Between the gear and the motor of a robot joint we need a partition. It keeps the gear's grease off the windings and carries the front end of the rotor.

Datum: the rear face of the gear's flange, z = 0, pointing to the motor. The gear's flange is 170 mm across and sits in a 170 mm bore, as this part will. Inside 136 mm it thins to a 1 mm diaphragm, flush with its rear face, which flexes along the axis as the gear runs. The motor's flange follows right behind, open inside 135 mm. Twelve M6 screws on a 158 mm circle run through all of them, and the clamped stack passes on 802 N m at peak.

The rotor turns in a ball bearing of 25 × 37 × 7 mm, sealed on both sides, whose rear face is at z = 10. Its inner ring is 28.8 mm outside. The windings begin at z = 11, outside 93 mm diameter, and the magnets at z = 16. The rotor weighs about 1.3 kg and runs at 2,400 rpm. At peak torque the gear thrusts it along its axis, either way, with about 0.4 kN. 80 a year.

The part is a thin disc with a small hub, turned from 6061-T6 bar. The rotor's weight is slight; the gear's thrust, on its 100 mm cup, is 2 × 802 / 0.1 × 0.07 × tan 20° = 0.41 kN. Held at 136 mm, a 3 mm disc bears this with about 32 MPa at the hub, and 6061-T6 yields at 240. So the disc need be only 3 mm thick, and this puts its rear face where the bearing starts.

A flat front would lie on the gear's diaphragm with no gap, and would rub it and hinder its flexing. So the front face is recessed by 0.5 mm everywhere inside 136 mm. The 2.5 mm left there bear the thrust with about 46 MPa and bend by about 0.1 mm at the hub, which leaves most of the gap.

The hub is 45 mm outside and 7 high, 4 mm of wall round the bearing. It ends at z = 10, inside the windings and 6 mm short of the magnets. The seat is bored 0.01 mm under 37 for a light press. In front of it the disc narrows to 34 mm: this lip stops the outer ring and stays clear of the inner one.

The rim is 169.95 mm, a sliding fit in the joint's bore, so the bore centres the rotor on the gear. Its front edge has a 1 mm bevel. Twelve 6.6 mm holes pass the screws. At peak torque each must hold 802 / 0.079 / 12 = 0.85 kN by friction, across flat faces.

CAD program (FreeCAD, mm):

```python
"""Shield 40. The rear face of the gear's flange, z = 0 in the brief, is at z = 62 here."""

import math
import FreeCAD as App
import Part
from FreeCAD import Vector

SLIP, SEAT = 0.05, 0.01  # off a spigot; a bearing seat's interference (k5, M7)


GEAR_SCREWS = 12
FLEX_GAP = 0.5  # keeps the disc off the gear's diaphragm
LARGE = dict(gear=170, pcd=158, bolt=6, ring=132, shield_z=14 + 20 + 24 + 4)  # behind the output's neck and the gear's spline, race and hat
CLEAR = {3: 3.4, 4: 4.5, 5: 5.5, 6: 6.6, 8: 9, 10: 11, 12: 13.5, 16: 17.5}


def polar(r, angle):
    return r * math.cos(math.radians(angle)), r * math.sin(math.radians(angle))


def ring_of(d, count, z=0):
    """Places on a bolt circle, half a step off the x axis."""
    start = 180 / count
    return [Vector(*polar(d / 2, start + 360 * k / count), z) for k in range(count)]


def drill(shape, places, d, depth):
    """Holes that go in against each place's z."""
    return shape.cut([Part.makeCylinder(d / 2, depth, p, Vector(0, 0, -1)) for p in places])


def section(*points, edge=0.5):
    """Half the section of a round piece from (diameter, z), with its square outside corners broken."""
    flat = [Vector(d / 2, 0, z) for d, z in points]
    sense = sum(a.cross(b).y for a, b in zip(flat, flat[1:] + flat[:1]))
    outline = []
    for before, here, after in zip(flat[-1:] + flat, flat, flat[1:] + flat[:1]):
        u, v = here - before, after - here
        if u.cross(v).y * sense > 0 and abs(u.dot(v)) < 1e-6:
            size = min(edge, 0.5 * u.Length, 0.5 * v.Length)
            outline += [here - u * (size / u.Length), here + v * (size / v.Length)]
        else:
            outline.append(here)
    return Part.Face(Part.makePolygon(outline + outline[:1]))


j = LARGE

z = j["shield_z"]
profile = section(
    (34, z + FLEX_GAP),
    (j["ring"] + 4, z + FLEX_GAP),
    (j["ring"] + 4, z),
    (j["gear"] - SLIP - 2, z),
    (j["gear"] - SLIP, z + 1),
    (j["gear"] - SLIP, z + 3),
    (45, z + 3),
    (45, z + 10),
    (37 - SEAT, z + 10),
    (37 - SEAT, z + 3),
    (34, z + 3),
)
shield = profile.revolve(Vector(0, 0, 0), Vector(0, 0, 1), 360)
shield = drill(shield, ring_of(j["pcd"], GEAR_SCREWS, z + 3), CLEAR[j["bolt"]], 3)

result = shield
Part.show(result)
```
